The centre leg of a three-phase, 630 kVA transformer core carries the flux of one phase between two yokes, in oil. Heights are from the upper edge of the lower yoke, on the leg's axis.

- The upper yoke begins at 500 mm. Both yokes are 190 mm high, and will be cut to follow the leg's layers and joints.
- The leg passes through round bores of 201 mm in the boards that press the coils.
- On one side, a flat copper lead 50 mm wide runs down inside the coil, its inner face 97.5 mm from the axis.
- The coil has 23 turns at 231 V, 50 Hz. The leg must not saturate at 10 % overvoltage.
- Flux divides to left and right at both ends, and should meet little resistance there.
- Quantity: 200 a year.

The flux is 10.04 V a turn / (4.44 x 50 Hz) = 45 mWb. A square leg in the 201 mm bore would have about 194 cm² of steel and reach 2.3 T, which is saturated. Five packets, 190, 170, 140, 100 and 60 mm wide, fill the circle better. They give about 272 cm² net and 1.66 T, or 1.83 T at 10 % overvoltage, below the roughly 2 T at which this steel saturates.

The stack is 190 mm deep, which leaves 2.5 mm to the copper lead. Its corners lie within a 200 mm circle, so it passes the boards.

Grain-oriented strip, 0.27 mm thick, keeps eddy losses low and carries flux best along its length. Each strip is sheared to a 90° point at both ends, so that flux turns into either yoke across a 45° joint. Overall the leg is 690 mm long. In the second and fourth packets the joints sit 10 mm further out. This brings the second packet's joints into line with the first's, as both point 95 mm into the yokes, so these two don't overlap. From the second packet outward, the points of neighbours lie 10 to 30 mm apart, and they do. As drawn, the joints also stay in line within a packet; in the built core they lap from sheet to sheet, in the first two packets too. The magnetising current is to be tested.

The model, in FreeCAD:

```python
"""Middle limb."""

import FreeCAD as App
import Part
from FreeCAD import Vector

CORE_STEPS = ((190, 31), (170, 52), (140, 71), (100, 86), (60, 95))  # width and half depth of each packet: 272 cm2 net, 1.66 T at 10.04 V a turn
CORE_WINDOW = 500
CORE_LAP = 10


def stepped(outline):
    """Packets of strips on both sides of y = 0; outline gives the corners (x, z) of a strip from its width and from how far its mitres are set on."""
    packets = []
    for k, (width, half) in enumerate(CORE_STEPS):
        points = [Vector(x, half, z) for x, z in outline(width, CORE_LAP * (k % 2))]
        face = Part.Face(Part.makePolygon(points + points[:1]))
        packets.append(face.extrude(Vector(0, -2 * half, 0)))
    return packets[0].multiFuse(packets[1:]).removeSplitter()


foot = lambda w, lap: [(-w / 2, -lap), (0, -w / 2 - lap), (w / 2, -lap)]

result = stepped(lambda w, lap: [*foot(w, lap), *((x, CORE_WINDOW - z) for x, z in foot(w, lap)[::-1])])
Part.show(result)
```
